The largest camera of the range, 15 kg, stands on this part. Datum: the front face of two upright rails that close off its inner end. x runs out from them, and z = 0 is the top of the bracket underneath.

The bracket's foot is 14 mm wide and reaches to x = 61. M5 x 30 screws come up through it at x = 16 and 44 and stand 9 mm above it. The rails are 50 mm wide over both.

The camera is held from below by a 3/8-16 screw at x = 176. The crew balances it by sliding it fore and aft, across x, by at least 12 mm each way. Nothing may stand above the top face.

In a sudden stop the camera's weight doubles. Used outdoors; 100 a year.

This is a cantilever. At the outer bracket screw the moment is 294 N × 0.132 m = 39 N m. A plain plate of 6061-T6, 60 x 13 mm, has 1,550 mm³ left beside the screw hole, so it sees 25 MPa. Under the camera's normal weight it sags about 0.1 mm beyond the bracket.

The two M5 holes are tapped in the plate itself. The screws stand 9 mm into it, so 13 mm leaves their tips 4 mm below the camera's seat, and no nuts are needed on top.

The camera's slot lies across the plate at x = 176. It is 10 mm wide for the 9.5 mm screw and 40 mm long, which gives 15 mm of travel each way. The bending moment has almost run out there, so the slot costs no strength that matters.

The plate is 232 mm long and runs 56 mm past the slot's middle to support the camera's base. All of it is milled from flat bar.

The part in OpenSCAD (millimetres):

```openscad
// Large platform.

$fn = 96;

FOOT_SCREWS = [16, 44];  // from the rails' face
PLATFORM_L = 232;
PLATFORM_W = 60;
PLATFORM_T = 13;
// for a 3/8-16 camera screw
PLATFORM_SLOT_X = 176;
PLATFORM_SLOT_W = 10;
PLATFORM_SLOT_L = 40;

module slot(length, width) {
    hull()
        for (y = [-1, 1] * (length - width) / 2)
            translate([0, y]) circle(d = width);
}

linear_extrude(PLATFORM_T)
    difference() {
        translate([0, -PLATFORM_W / 2]) square([PLATFORM_L, PLATFORM_W]);
        translate([PLATFORM_SLOT_X, 0]) slot(PLATFORM_SLOT_L, PLATFORM_SLOT_W);
        for (x = FOOT_SCREWS)
            translate([x, 0]) circle(d = 5);  // M5
    }
```
